This block carries a crawler's probe shoe, and slides up into a steel cradle until a latch holds it.

Heights are from the shoe's rocking axis; depths from the cradle's rear wall.
- The cradle is 35.6 mm wide inside, its ceiling 41 mm up and rounded 6 mm into the sides.
- Two 5 mm rods, turned to 4.96, cross in front. The lower is fixed, its centre 8.65 mm ahead and 3.8 up. The upper is the latch, 7.6 ahead and 33.5 up; springs hold it there, and it lifts 2.6 mm, up and forward at 30° off vertical.
- A locking screw comes down 3.8 mm ahead, as low as 35.2 up.
- The rocking axis lies 10.7 mm behind the wall, reached through an arch 37 wide and 12.5 up. The cradle rolls 10° each way in it, about an axis 20.5 up.
- The shoe is 19.6 mm wide and turns on two M3 dog-point screws. Its deck lies 1.2 below the axis and runs 17.1 ahead; its tower starts 7 ahead and rises 6. It must stop at 10° each way.
- Jammed, it pushes up with 500 N.
- Salt water; 150 a year.

The block must slide by hand in a wet steel cradle, so it is acetal, milled from plate. The main slab is 35.2 mm wide and 6.1 thick, which leaves 0.2 at each side and 0.07 behind the lower rod, so the thickness must be held to +0/-0.1. At the top, the cradle's rounded corners would leave square ones on the slab only 0.06 a side. Milling and swelling can use that up, and the block then jams before the latch drops. Both top corners therefore have a 2 mm chamfer, which keeps the 0.2 all the way up.

The latch drops into a groove 1 mm deep in the front face. The groove's upper flank lies along the rod's own path, 30° off vertical, so a block that is pulled down can't push the rod out. The top ends 36.3 mm up, within the screw's reach.

Two ears, 4 mm thick and 20 apart, reach back to the axis and hold the M3 screws. At 250 N each, 8 mm from the root, they see about 35 N/mm² where they are 9 mm deep. They stand only 28 mm wide overall, so they swing in the arch when the cradle rolls.

The shoe's stops need no extra pieces: its deck meets the slab's foot one way, and its tower the heel between the ears the other way.

The model, in build123d:

```python
"""Probe block. Slides up behind the rods until the latch drops into its groove. The shoe rocks between its ears; its foot and heel are the stops.
The origin lies 20.5 above the rocking axis and 2.7 behind the cradle's rear wall; +y points back and +z up."""

from math import cos, radians, sin, tan
from build123d import *

X = Vector(1, 0, 0)
Z = Vector(0, 0, 1)
DOWN = (Align.CENTER, Align.CENTER, Align.MAX)
CRADLE_BACK = -2.7
ROD_Z = (13, -16.7)
ROD_D = 5
LATCH_DEPTH = 1
LATCH_ANGLE = 30
LATCH_TRAVEL = 2.6
HOLDER_W, HOLDER_FRONT, HOLDER_TOP = 35.2, -8.8, 15.8
TOP_CHAMFER = 2
RODS = [(HOLDER_FRONT - ROD_D / 2 + LATCH_DEPTH, ROD_Z[0]), (HOLDER_FRONT - ROD_D / 2 - 0.05, ROD_Z[1])]
PITCH_Y, PITCH_Z, PITCH_RANGE, EAR_X = 8, -20.5, 10, (10, 14)
SHOE_DECK = -1.2
SHOE_TOWER = (-7, 10, 6)


def at(point, way=Z, clock=None):
    """A place whose z points along way, and whose x points along clock."""
    return Location(Plane(point, x_dir=clock, z_dir=way))


def holes(points, way, d, depth, mouth=0):
    """Plain holes into a face that looks along way; mouth is the width of a 90 degree countersink."""
    with Locations(*[at(p, way) for p in points]):
        Cylinder(d / 2, depth, align=DOWN, mode=Mode.SUBTRACT)
        if mouth:
            Cone(d / 2, mouth / 2, (mouth - d) / 2, align=DOWN, mode=Mode.SUBTRACT)


def span(u, v, radius=0, mode=Mode.ADD):
    """A rectangle between u[0], u[1] and v[0], v[1]."""
    with Locations((sum(u) / 2, sum(v) / 2)):
        size = abs(u[1] - u[0]), abs(v[1] - v[0])
        RectangleRounded(*size, radius, mode=mode) if radius else Rectangle(*size, mode=mode)


def block(x, y, z, mode=Mode.ADD):
    with Locations((sum(x) / 2, sum(y) / 2, sum(z) / 2)):
        Box(abs(x[1] - x[0]), abs(y[1] - y[0]), abs(z[1] - z[0]), mode=mode)


def both(half):
    return -half, half


tilt, (tower, _, top) = radians(PITCH_RANGE), SHOE_TOWER
foot = PITCH_Z + SHOE_DECK / cos(tilt) + (PITCH_Y - HOLDER_FRONT) * tan(tilt)
heel = PITCH_Y + tower * cos(tilt) - top * sin(tilt), -12
with BuildPart() as holder:
    with BuildSketch(Plane.YZ):
        span((HOLDER_FRONT, CRADLE_BACK), (foot, HOLDER_TOP))
        with Locations(Location(RODS[0], 90 + LATCH_ANGLE) * Pos(LATCH_TRAVEL / 2, 0)):  # the groove's upper flank lies along the latch's way, so the block cannot cam it out
            SlotCenterToCenter(LATCH_TRAVEL, ROD_D, mode=Mode.SUBTRACT)
    extrude(amount=HOLDER_W / 2, both=True)
    with Locations(*[(x, HOLDER_FRONT, HOLDER_TOP) for x in both(HOLDER_W / 2)]):  # chamfers that clear the cradle's rounded corners
        Box(TOP_CHAMFER / cos(radians(45)), 20, TOP_CHAMFER / cos(radians(45)), rotation=(0, 45, 0), mode=Mode.SUBTRACT)
    block(both(EAR_X[1]), (CRADLE_BACK, heel[0]), (foot, heel[1]))  # the heel swings in the arch
    with BuildSketch(Plane.YZ.offset(EAR_X[0]), Plane.YZ.offset(-EAR_X[1])):
        Polygon((HOLDER_FRONT, foot), (PITCH_Y, PITCH_Z - 3), (PITCH_Y, PITCH_Z + 3), heel, align=None)
        with Locations((PITCH_Y, PITCH_Z)):
            Circle(3)
    extrude(amount=EAR_X[1] - EAR_X[0])
    holes([(EAR_X[1], PITCH_Y, PITCH_Z)], X, 3, 2 * EAR_X[1])

result = holder.part
```
